A quadcopter's battery slides in below its main board. One piece must guide the pack and hold the board above it.

Datum: x forward, y left, z up.

- Pack: 32 wide, 16 high, on a sill at z = 19.2, from x = −49.5 to 25.5; needs 0.3 mm of play. The barb of its latch stands 1.1 mm above it at x = −42.2, slopes down to nothing at −38.2, and needs room to spring up.
- The shells leave 38 mm of width round the pack.
- Hull bosses, 3.4 mm across, top at z = 35.5, at (31, ±8.5), cored for 1.4 mm tapping screws.
- Board: 1 mm thick, underside at z = 40; 1.7 mm holes at (31, ±8.5) and (−28, ±6), 1.4 mm holes at (−4, ±13).
- Two upright contacts, 0.91 × 3.2 mm, rise to the board at (28.5, ±3).
- Two ribs of the upper shell come down to z = 36.7 near x = −36.5.
- A finger presses a switch on the board at (−2, 0) with 1.6 N.

Two hundred thousand a year.

Guide and board carrier become one inverted channel in injection-moulded ABS, which opens straight up and down. The walls are about 1.2 mm thick and stand 16.3 mm from the middle at the roof, which gives the pack its 0.3 mm a side. The roof's top lies at z = 36.7, where the upper shell's ribs hold it down.

At the front the roof runs on as a bridge to the two hull bosses and sits on them by tapered sockets. The same long screws can then hold board, tunnel and hull together. Two slots in the bridge steady the contacts just below their joints.

Four bosses carry the board. Beside the switch stand two props, so a press does not bow the board. Their 1.32 mm pins enter the 1.4 mm holes and locate it. Twelve 6.8 mm holes in the roof save about half a gram.

CAD program (CadQuery, mm):

```python
"""Battery tunnel. Roof and walls of the battery bay; it carries the main board."""

import math
import cadquery as cq

WALL = 1.2
DRAFT = 1.0
PILOT_D = 1.1
CLEAR_D = 1.7
BOSS_D = 3.4
BOARD_T = 1.0
TAIL_X = -44.5
DECK_Z = 18
PACK_W = 32
PACK_H = 16
PACK_PLAY = 0.3
PACK_AT = (TAIL_X, 0, DECK_Z + WALL)
CONTACT_T = 0.91
CONTACT_Y = 3
CONTACT_X = 28.5
CONTACT_W = 3.2
TUNNEL_X, TUNNEL_Z = (-39, 24), PACK_AT[2] + PACK_H + PACK_PLAY
MAIN_Z = 40
MAIN_FRONT_HOLES, MAIN_REAR_HOLES = ((31, 8.5), (31, -8.5)), ((-28, 6), (-28, -6))
MAIN_PINS, PIN_HOLE_D = ((-4, 13), (-4, -13)), 1.4
SIDES = (1, -1)
UP, DOWN = (0, 0, 1), (0, 0, -1)


def tan(degrees):
    return math.tan(math.radians(degrees))


def prism(x, y, length, width, z0, z1, draft):
    """The centred rectangle at z0, narrowing toward z1 by the draft."""
    by = 2 * abs(z1 - z0) * tan(draft)
    return (
        cq.Workplane(origin=(x, y, z0))
        .rect(length, width)
        .workplane(offset=z1 - z0)
        .rect(length - by, width - by)
        .loft(ruled=True)
    )


def pegs(points, z, way, d, length, draft):
    """Round bosses or holes of diameter d at their start, narrowing by the draft."""
    cone = cq.Solid.makeCone(d / 2, d / 2 - length * tan(draft), length, cq.Vector(0, 0, 0), cq.Vector(*way))
    return cq.Workplane(origin=(0, 0, z)).pushPoints(points).eachpoint(cone, useLocalCoordinates=True)


def pilots(points, z, way, depth):
    """The cored holes for tapping screws."""
    return pegs(points, z, way, PILOT_D + 0.05, depth, 0.6)


x0, x1 = TUNNEL_X
inner, foot, top = PACK_W / 2 + PACK_PLAY, PACK_AT[2], TUNNEL_Z + WALL
middle, length = (x0 + x1) / 2, x1 - x0
part = prism(middle, 0, length, 2 * (inner + WALL + 0.2), foot, top, 0.6)
part = part.cut(prism(middle, 0, length + 4, 2 * (inner + 0.2), foot - 1, TUNNEL_Z, 0.6))

# The bridge sits on the two bosses of the deck by sockets, and holds the contact blades under the board
x, y = MAIN_FRONT_HOLES[0]
bridge = (
    cq.Workplane(origin=(x1 - 1, 0, TUNNEL_Z))
    .box(x + 3 - (x1 - 1), 2 * (y + 3), WALL, centered=(False, True, False))
    .edges("|Z and >X")
    .fillet(2)
)
part = (
    part.union(bridge)
    .union(pegs(MAIN_FRONT_HOLES, TUNNEL_Z, DOWN, BOSS_D + 2.3, 1.2, DRAFT))
    .cut(pegs(MAIN_FRONT_HOLES, TUNNEL_Z, DOWN, BOSS_D + 0.1, 1.3, -8))
)
for side in SIDES:
    part = part.cut(
        prism(CONTACT_X, side * CONTACT_Y, CONTACT_W + 0.1, CONTACT_T + 0.1, top, TUNNEL_Z - 0.1, -10)
    )

# The board's bosses, and two props beside the button whose pins locate it
part = part.union(
    pegs(MAIN_FRONT_HOLES + MAIN_REAR_HOLES, MAIN_Z, DOWN, BOSS_D + 0.5, MAIN_Z - top + 0.3, -DRAFT)
)
pin, tip = PIN_HOLE_D / 2 - 0.04, MAIN_Z + BOARD_T + 0.6
prop = (
    cq.Workplane("XZ")
    .polyline([
        (0, top - 0.3),
        (1.25, top - 0.3),
        (1.2, MAIN_Z),
        (pin, MAIN_Z),
        (pin - 0.02, tip - 0.6),
        (pin - 0.25, tip),
        (0, tip),
    ])
    .close()
    .revolve(360, (0, 0), (0, 1))
)
for px, py in MAIN_PINS:
    part = part.union(prop.translate((px, py, 0)))
part = part.cut(pegs(MAIN_FRONT_HOLES, TUNNEL_Z, UP, CLEAR_D, 6, -0.6))
part = part.cut(pilots(MAIN_REAR_HOLES, MAIN_Z, DOWN, 3.5))
part = part.cut(
    cq.Workplane(origin=(-4, 0, TUNNEL_Z)).rarray(11, 10, 4, 3).circle(3.4).extrude(WALL)
)

result = part
```
